Task: the clockwise propeller (seen from above) for a toy quadcopter of 48 g with four rotors.

It sits on a plain steel motor shaft, 1.0 mm thick, that stands 5 mm out of the motor's top. Hooks round the shaft rise 1 mm above that top, so start at least 1.5 mm up. A guard passes 30.5 mm from the axis.

Each rotor lifts 12 g at hover, at about 18,000 rpm, and should reach 26 g at 26,400 rpm with 1.4 mN m. Users push it on and pull it off by hand, without tools. It must stay tight from 0 to 40 °C in damp air and survive knocks against furniture. An anticlockwise twin with two raised marks exists, so this one needs a single mark that a beginner can see. Two per aircraft make 200,000 a year, before spares.

Hand fitting on a plain shaft means a press fit, and the hub has to stretch without cracking. A 0.95 mm bore on the 1.0 mm shaft strains the nylon by 0.05/0.95 = 5%, more than a stiff plastic such as ABS would stand. PA6 also bends when a blade hits furniture.

The hub is 3.6 mm across and grips 3.4 mm of shaft, lead-in included. Damp, warmth and moulding scatter may use up about 0.037 of the 0.05 mm, an estimate still to be tested, so the bore has to be held closely.

At 55 mm across, the tips clear the guard by 3 mm. The two blades are widest, 7 mm, at about half radius. Their pitch falls from 28° near the hub to about 10° at the tip, because the tip moves faster. They thin from about 1 mm at the root to 0.65 at the tip. One raised bar across one of the blades is the mark.

The part in build123d (millimetres):

```python
"""Propeller A. z = 0 is the hub's underside, 1.6 mm above the motor's top; MOTOR_Z, MOTOR_TOP and HUB_Z count from the ground under the aircraft."""

import functools
import math
from build123d import *

MOTOR_L = 20.0
SHAFT_OUT = 5.0
MOTOR_Z = 6.0
MOTOR_TOP = MOTOR_Z + MOTOR_L
MARK_R = 5.6
MARK_PITCH = 1.1
MARK_W = 0.5
MARK_L = 2.0
MARK_H = 0.15
HUB_Z, HUB_H, HUB_D, BLADE_Z = 27.6, 4.9, 3.6, 2.8
HUB_BORE = 0.95
BLADE = [(1.0, 2.7, 2.8, 1.1), (4, 4.8, 2.6, 0.95), (8, 6.2, 2.0, 0.8), (14, 7.0, 1.55, 0.7), (20, 6.6, 1.3, 0.7), (24, 5.9, 1.1, 0.65), (27.5, 4.9, 0.9, 0.65)]
BLADE_EDGE, BLADE_CAMBER, BLADE_CORNER = 0.35, 0.05, 1.2


def outline(plane, *runs):
    """A closed sketch on a plane. A run is a corner, or a list of points: three make an arc, more a spline."""
    edges, ends = [], []
    for run in runs:
        points = [plane.from_local_coords(p) for p in (run if isinstance(run, list) else [run])]
        if len(points) == 3:
            edges.append(Edge.make_three_point_arc(*points))
        elif len(points) > 3:
            edges.append(Edge.make_spline(points))
        ends.append((points[0], points[-1], edges.pop() if len(points) > 2 else None))
    for (_, last, curve), (first, _, _) in zip(ends, ends[1:] + ends[:1]):
        edges += [curve] * (curve is not None) + ([Edge.make_line(last, first)] if (last - first).length > 1e-6 else [])
    return Face(Wire(edges))


def station(x):
    return Plane.YZ.offset(x)


def other_side(points):
    """The same run on the other side of the first axis, backward."""
    return [(a, -b) for a, b in reversed(points)]


def turned(profile, x=0, y=0):
    """The half section of a round body about the upright through x, y."""
    return outline(Plane.XZ, (0, profile[0][1]), *profile, (0, profile[-1][1])).moved(Location((x, y, 0)))


def round_body(profile, x=0, y=0, mode=Mode.ADD):
    revolve(turned(profile, x, y), Axis((x, y, 0), (0, 0, 1)), mode=mode)


def between(rows, at, column):
    """A size between two rows of a table."""
    a, b = next(((a, b) for a, b in zip(rows, rows[1:]) if at <= b[0]), rows[-2:])
    return a[column] + (b[column] - a[column]) * (at - a[0]) / (b[0] - a[0])


def even(rows, count):
    """Rows at even steps, on curves that pass through the given ones and never overshoot them."""
    steps = [math.hypot(b[0] - a[0], max(abs(v - u) for u, v in zip(a[1:], b[1:]))) for a, b in zip(rows, rows[1:])]
    rates = [[(v - u) / h for u, v in zip(a, b)] for a, b, h in zip(rows, rows[1:], steps)]
    slopes = [rates[0], *([2 * p * q / (p + q) if p * q > 0 else 0 for p, q in zip(a, b)] for a, b in zip(rates, rates[1:])), rates[-1]]
    out = []
    for i in range(count):
        s, k = i * sum(steps) / (count - 1), 0
        while k < len(steps) - 1 and s > steps[k]:
            s, k = s - steps[k], k + 1
        t, h = s / steps[k], steps[k]
        out.append([(1 + 2 * t) * (1 - t) ** 2 * a + t * (1 - t) ** 2 * h * p + t * t * (3 - 2 * t) * b + t * t * (t - 1) * h * q for a, b, p, q in zip(rows[k], rows[k + 1], slopes[k], slopes[k + 1])])
    return out


def bow(a, middle, b):
    return Edge.make_spline([a, middle, b], parameters=[0, 0.5, 1])


def blade_line(chord, rise):
    """Trailing edge, crown and leading edge of a blade's middle line, for a rotor that turns anticlockwise."""
    return (-chord / 2, BLADE_Z - rise / 2), (0, BLADE_Z + BLADE_CAMBER * chord), (chord / 2, BLADE_Z + rise / 2)


def blade_section(r, chord, rise, thick):
    line, edge = blade_line(chord, rise), BLADE_EDGE * thick / BLADE[-1][3]
    back, face = ([Vector(r, y, z + side * t / 2) for (y, z), t in zip(line, (edge, thick, edge))] for side in (1, -1))
    return Face(Wire([bow(*back), Edge.make_line(back[-1], face[-1]), bow(*face[::-1]), Edge.make_line(face[0], back[0])]))


def blade_mark(r):
    """The section of a bar across the blade's back."""
    chord, rise, thick = (between(BLADE, r, k) for k in (1, 2, 3))
    y, z = MARK_L / 2, blade_line(chord, rise)[1][1] + thick / 2
    ends = [(side * y, z + side * y * rise / chord) for side in (-1, 1)]
    return outline(station(r), *[(a, b - thick / 2) for a, b in ends], *[(a, b + MARK_H) for a, b in reversed(ends)])


def marked_propeller(marks):
    """Turns anticlockwise, seen from above."""
    tip, chord, *_ = BLADE[-1]
    with BuildPart() as blade:
        loft([blade_section(*row) for row in even(BLADE, 9)])
        c = BLADE_CORNER
        corner = [(tip - 2 * c, chord / 2 + 0.7), (tip - 0.7 * c, chord / 2 + 0.05), (tip - 0.15, chord / 2 - c)]
        extrude(outline(Plane.XY, (0, 6), (tip - 2 * c, 6), corner, [corner[-1], (tip - 0.02, 0), other_side(corner)[0]], other_side(corner), (tip - 2 * c, -6), (0, -6)), HUB_H, dir=(0, 0, 1), mode=Mode.INTERSECT)
    with BuildPart() as propeller:
        r = HUB_D / 2
        round_body([(r - 0.1, 0), (r, 0.1), (r, HUB_H - 0.2), (r - 0.2, HUB_H), (0.6, HUB_H), (0.45, HUB_H + 0.2)])
        with PolarLocations(0, 2):
            add(blade.part)
        bore = HUB_BORE / 2
        round_body([(bore + 0.3, 0), (bore, 0.3), (bore, MOTOR_TOP + SHAFT_OUT - HUB_Z)], mode=Mode.SUBTRACT)
        for k in range(marks):
            extrude(blade_mark(MARK_R + k * MARK_PITCH), MARK_W / 2, both=True)
    return propeller.part


@functools.cache
def make_propeller_a():
    """Turns clockwise, seen from above."""
    with BuildPart() as propeller:
        add(marked_propeller(1))
        mirror(about=Plane.XZ, mode=Mode.REPLACE)
    return propeller.part


result = make_propeller_a()
```
